The support holds a slide's ball screw against thrust both ways: 471 N rated, 1,270 N at a stall. Sizes run from the screw's axis and the support's front face.

- Two sealed angular contact bearings, 8 x 22 x 7, back to back, outer rings 1 apart, the first flush with the front face. A 12 mm spacer turns between them.
- Behind, a 30 mm coupling starts at 14.5; its face is hollowed 23 across and 1 deep.
- Below, the base's floor is 30 under the axis, in a channel 28 wide whose walls rise to 19 under it. On the floor, 2 mm ribs leave a 12.1 wide groove, and a gap of 9.1 for the support.
- M4 screws come up through the floor 4.5 behind the front face, ±10. An M3 thread lies on the centre line at 32.

It must settle 0.15 sideways onto the screw. Tooling passes 16 above the axis. Indoors; 1,500 a year.

At a stall 1,270 N acts 30 mm above the sole: 38 N m. Toward the front the M4 screws have a lever of only 4.2 mm and would need 9.1 kN, more than their estimated clamp of 7 kN, so a foot 6 mm high and 36.5 mm long reaches back under the coupling to the M3 screw. It is 11.8 mm wide, which gives the 0.15 mm a side.

The 9 mm plate fits the ribs' gap, and its 27 mm tongue, less the M4 holes, bends at 1,270 × 24 / 359 = 85 MPa above the foot. A 26 mm boss, 5 mm high, carries the rear bearing and stops 0.5 mm short of the coupling. Between the seats stands a 1 mm lip with a 14.5 mm opening; it takes thrust both ways at 18 MPa in shear. The front seat is a press fit at 21.98 mm. The rear one, 22.04 mm, lets its bearing centre itself before it is bonded.

Slices of an L-shaped 6061-T6 extrusion save most of the milling. The sole is the datum for both seats, which need separate set-ups.

The model, in CadQuery:

```python
"""Bearing support. Origin: on the screw's axis, in the front face; x runs back toward the coupling and motor, z is up."""

import math
import cadquery as cq

AXIS_Z = 43  # the screw's axis above the base's underside
PLATE_W = 42  # the support's width
EDGE = 0.3  # edge break and lead-in
DRILL_POINT = 118
TAP_DRILL = {3: 2.5, 4: 3.3}
CLEARANCE = {3: 3.4, 4: 4.5}
BASE_H = 24
CHANNEL_W, SEAT_Z = 28, 13
FLOOR_SLOT_PITCH = 20  # of the two M4 screws from below
SUPPORT_T, SUPPORT_TOP, SUPPORT_R = 9, 14.5, 2
SUPPORT_ROOM = 0.5  # beside the tongue; the ribs key its front and rear faces
BOSS_D, BOSS_H = 26, 5  # houses the rear bearing, between the support and the coupling
FOOT_L, FOOT_SCREW = 36.5, 32  # from the support's front face
FOOT_W, FOOT_H = 11.8, 6  # 0.15 of room a side in the groove between the ribs lets the support settle on the screw's axis
SUPPORT_THREAD, SUPPORT_DRILL = 11, 12.5  # two M4 from below
BEARING_W = 7
LIP_OPENING = 14.5
LIP_T = 1  # between the outer rings in the support
BEARING_SEAT = 21.98  # N7: the front outer ring is pressed to the lip
REAR_SEAT = 22.04  # F8: the rear outer ring slides in, centres itself on its balls, and is bonded there
REAR_SEAT_L = SUPPORT_T + BOSS_H - BEARING_W - LIP_T
SEAT_DROP = AXIS_Z - SEAT_Z  # from the screw's axis down to the base's floor
WING_DROP = AXIS_Z - BASE_H - SUPPORT_ROOM  # and to the support's shoulders
TONGUE_W = CHANNEL_W - 2 * SUPPORT_ROOM


def pair(pitch, v=0):
    return [(-pitch / 2, v), (pitch / 2, v)]


def point_length(d):
    return d / 2 / math.tan(math.radians(DRILL_POINT / 2))


def stepped_hole(*steps, point=False, lead_in=EDGE):
    """A hole down from z = 0 in steps of (diameter, depth), with a chamfered mouth."""
    outline, top = [(0, 0), (steps[0][0] / 2 + lead_in, 0)], lead_in
    for d, depth in steps:
        outline += [(d / 2, -top), (d / 2, -depth)]
        top = depth
    outline.append((0, -top - point * point_length(steps[-1][0])))
    return cq.Workplane("XZ").polyline(outline).close().revolve(360, (0, 0), (0, 1))


def tapped_hole(m, thread, drilled, point=True):
    return stepped_hole((m, thread), (TAP_DRILL[m], drilled), point=point)


support = (
    cq.Workplane("YZ")
    .center(0, (SUPPORT_TOP - SEAT_DROP) / 2)
    .rect(PLATE_W, SEAT_DROP + SUPPORT_TOP)
    .extrude(SUPPORT_T)
    .edges("|X and >Z")
    .fillet(SUPPORT_R)
    .faces("<X or >X")
    .edges("not <Z")
    .chamfer(EDGE)
)

# the tongue goes down into the channel
wings = (
    cq.Workplane("YZ")
    .pushPoints(pair(PLATE_W, -WING_DROP - SEAT_DROP / 2))
    .rect(PLATE_W - TONGUE_W, SEAT_DROP)
    .extrude(SUPPORT_T)
)
support = support.cut(wings)

# the foot lies in the groove between the ribs
foot = cq.Workplane("XY", origin=(FOOT_L / 2, 0, -SEAT_DROP)).rect(FOOT_L, FOOT_W).extrude(FOOT_H)
support = support.union(foot).faces("<Z").edges().chamfer(EDGE)  # lead-in all round the sole

boss = (
    cq.Workplane("YZ", origin=(SUPPORT_T, 0, 0))
    .circle(BOSS_D / 2)
    .extrude(BOSS_H)
    .faces(">X")
    .edges()
    .chamfer(EDGE)
)
support = support.union(boss)

# seat of the front bearing, N7
front_seat = stepped_hole((BEARING_SEAT, BEARING_W)).rotate((0, 0, 0), (0, 1, 0), -90)
support = support.cut(front_seat)

# seat of the rear bearing, F8, and the opening in the lip
rear_seat = (
    stepped_hole((REAR_SEAT, REAR_SEAT_L), (LIP_OPENING, SUPPORT_T + BOSS_H))
    .rotate((0, 0, 0), (0, 1, 0), 90)
    .translate((SUPPORT_T + BOSS_H, 0, 0))
)
support = support.cut(rear_seat)

floor_hole = tapped_hole(4, SUPPORT_THREAD, SUPPORT_DRILL).rotate((0, 0, 0), (1, 0, 0), 180)
for y, _ in pair(FLOOR_SLOT_PITCH):
    support = support.cut(floor_hole.translate((SUPPORT_T / 2, y, -SEAT_DROP)))

foot_hole = (
    cq.Workplane("XY", origin=(FOOT_SCREW, 0, -SEAT_DROP))
    .circle(CLEARANCE[3] / 2)
    .extrude(FOOT_H)
)
support = support.cut(foot_hole)

result = support
```
